A robot forearm has an open cheek on each side, one hiding a belt drive and the other a cable, and both need a cover that keeps out dust and splashing water; that makes 600 covers a year. From the wrist's bend axis and the forearm's mid-plane, each rim lies at 52 mm, plus 0.4 mm of gasket, and follows two 46 mm radii, one centred on the bend axis and one 100 mm behind it, joined by flanks of 2,000 mm radius; M3 threads stand level with both centres, 40.5 mm above and below the centre line. The belt pulley's end screw on the bend axis reaches 69 mm from the mid-plane, the motor shaft 105 mm behind it reaches 68 mm, and the cable on the other side reaches 66 mm.

Both rims have the same symmetrical outline, so one cover turned over serves either side. One pattern then makes all 600, sand cast in A356.

The belt side sets the height. The highest point below is the pulley's screw at 69 mm. I put the crown at 74 mm, and the 3.5 mm wall leaves 1.5 mm above the screw. The cable side gets the same dome with more room than it needs, which I accept for having one piece.

The edge rolls in over 22 mm, which leaves the crown flat to 24 mm round each centre, enough for both pulleys. The flanks lean inward from the foot so that the pattern draws. The four inner bosses stand up to 15 mm high, and straight sides would tear the sand. They have 1.2° of draft, which thickens them by 0.3 mm a side from foot to crown.

The four screws pass through inner bosses. Their heads lie in 7 mm recesses that open through the flank, 6 mm above the foot. The foot is milled for the gasket, then the cover is tumbled and powder coated.

The model, in CadQuery:

```python
"""Forearm cover."""

import math
import cadquery as cq

SIDES = (-1, 1)
COVER_WALL = 3.5
DRAFT = 1.2
GASKET_SEATED = 0.4
FORE_R, FORE_SPAN = 46, 100
FLANK_R = 2000
RIM, CROWN, ROLL = 52, 74, 22
FOOT = RIM + GASKET_SEATED
SCREW_Z = 40.5
SCREWS = [(x, s * SCREW_Z) for x in (0, FORE_SPAN) for s in SIDES]
CLEAR = {3: 3.4, 4: 4.5, 5: 5.5, 6: 6.6}
NOTCH_W, NOTCH_SEAT = 7, 6  # recesses for the cover screws
BAY_CORNER = 4.2


def rise(angle):
    return math.tan(math.radians(angle))


def polar(r, angle):
    return r * math.cos(math.radians(angle)), r * math.sin(math.radians(angle))


def across(y):
    """The plane at y on which a link's side view (x, z) is drawn."""
    return cq.Workplane("XZ", origin=(0, y, 0))


def outline(y, inset=0):
    """Two round ends joined by slightly bulging flanks, all tangent."""
    r, reach = FORE_R - inset, FLANK_R - FORE_R
    aside = math.sqrt(reach ** 2 - (FORE_SPAN / 2) ** 2)
    x, z = r * FORE_SPAN / 2 / reach, r * aside / reach
    belly = FLANK_R - inset - aside
    return (
        across(y)
        .moveTo(-x, z)
        .threePointArc((-r, 0), (-x, -z))
        .threePointArc((FORE_SPAN / 2, -belly), (FORE_SPAN + x, -z))
        .threePointArc((FORE_SPAN + r, 0), (FORE_SPAN + x, z))
        .threePointArc((FORE_SPAN / 2, belly), (-x, z))
        .close()
        .val()
    )


def pillow(wall=0):
    """A domed cover on the outline, or with wall the room under it."""
    steps = [polar(1, a) for a in (3, 14, 26, 38, 50, 62, 74, 83, 90)]
    (c0, s0), roll, high = steps[0], ROLL - wall, CROWN - wall - FOOT
    return cq.Workplane(obj=cq.Solid.makeLoft([
        outline(FOOT + high * (s - s0) / (1 - s0), wall + roll * (1 - c / c0))
        for c, s in steps
    ]))


def bay(y, inset, lean=0):
    """What lies inside a rim and its four screw bosses; lean: how far the draft has drawn its sides in."""
    bosses = across(y).pushPoints(SCREWS).circle(5.5).vals()
    face = cq.Face.makeFromWires(outline(y, inset))
    face = face.cut(*[cq.Face.makeFromWires(boss) for boss in bosses]).clean()
    wire = face.Faces()[0].outerWire()
    return wire.offset2D(-BAY_CORNER)[0].offset2D(BAY_CORNER - lean)[0]


def cover_room():
    """The hollow of a cover, less its four bosses, which thicken by the draft from the foot up."""
    between = cq.Solid.makeLoft(
        [bay(y, COVER_WALL - 0.8, (y - FOOT) * rise(DRAFT)) for y in (RIM - 5, 110)], True
    )
    return pillow(COVER_WALL).intersect(cq.Workplane(obj=between))


# the screws' recesses run out through the flank
notches = (
    across(FOOT + NOTCH_SEAT)
    .pushPoints([(x, z + math.copysign(4, z)) for x, z in SCREWS])
    .slot2D(8 + NOTCH_W, NOTCH_W, 90)
    .extrude(-40)
)
screw_holes = across(FOOT).pushPoints(SCREWS).circle(CLEAR[3] / 2).extrude(-NOTCH_SEAT)

result = pillow().cut(cover_room()).cut(notches).cut(screw_holes)
```
